Forty a year, four per robot: the piece that joins a drive gearmotor to the inside of a chassis wall. Take the wheel axle as datum, with "up" and "along" from it.

The gearbox is 37 mm across and its centre lies 7 mm below the axle. Its face has a 12 mm boss, 6 mm long, round the shaft. Six M3 holes lie on a 31 mm circle about the gearbox centre, one pair level with it. They are 4 mm deep with gears right behind, so a screw may enter 3 mm at most.

The wall is 2 mm aluminium, with clearance holes for M3 at up 9.5, along ±15.5 and at up −18.5, along ±20. Those screws are driven from the wheel side. The boss passes through the wall in a slot 12.3 mm wide, round at the axle and open at the top.

The chassis floor is 29.5 mm below the axle, with a 2 mm bend radius in the corner. A cover lies 14.5 mm above. The wheel carries up to 30 N about 37 mm outside the gearbox face, and stall torque is 0.6 N m.

The gearbox screws end up hidden between plate and wall, so they must lie flush. That calls for countersunk heads and enough thickness. In 3 mm steel an M3 x 6 enters the gearbox exactly 3 mm. In 2 mm it would go 4 mm deep, to the gears.

Steel also takes the wall screws directly: 3 mm gives six M3 threads, and no nuts are needed behind the motor. The M3 x 6 wall screws come out 1 mm at the back, 2.6 mm clear of the gearbox.

Only four of the six gearbox holes are used. A countersink at either upper one would leave 0.5 mm to the 12.3 mm boss hole.

The plate is 50 mm wide and 40.9 mm high. It stops 3 mm above the floor, clear of the bend, and just under the cover. The laser cuts the outline. The screw holes are drilled, tapped and countersunk in a jig.

The model, in build123d:

```python
"""Motor plate."""

from math import cos, radians, sin
from build123d import *

M3 = 3
M3_CLEAR = 3.4
M3_SINK = 6.8
SHAFT_OFFSET = 7
MOTOR_PCD = 31
PLATE_T, PLATE_W, PLATE_SPAN, PLATE_HOLE = 3, 50, (-26.5, 14.4), 12.3
MOTOR_HOLES = [(MOTOR_PCD / 2 * cos(radians(a)) - SHAFT_OFFSET, MOTOR_PCD / 2 * sin(radians(a))) for a in (90, 150, 210, 270)]
PLATE_SCREWS = [(9.5, -15.5), (9.5, 15.5), (-18.5, -20), (-18.5, 20)]  # up and along from the axle

# x points up from the axle
with BuildPart() as plate:
    with BuildSketch():
        with Locations((sum(PLATE_SPAN) / 2, 0)):
            RectangleRounded(PLATE_SPAN[1] - PLATE_SPAN[0], PLATE_W, 3)
        Circle(PLATE_HOLE / 2, mode=Mode.SUBTRACT)
    extrude(amount=PLATE_T)
    with Locations(Plane.XY.offset(PLATE_T)):
        with Locations(*PLATE_SCREWS):
            Hole(M3 / 2)
        with Locations(*MOTOR_HOLES):
            CounterSinkHole(M3_CLEAR / 2, M3_SINK / 2, counter_sink_angle=90)

result = plate.part
```
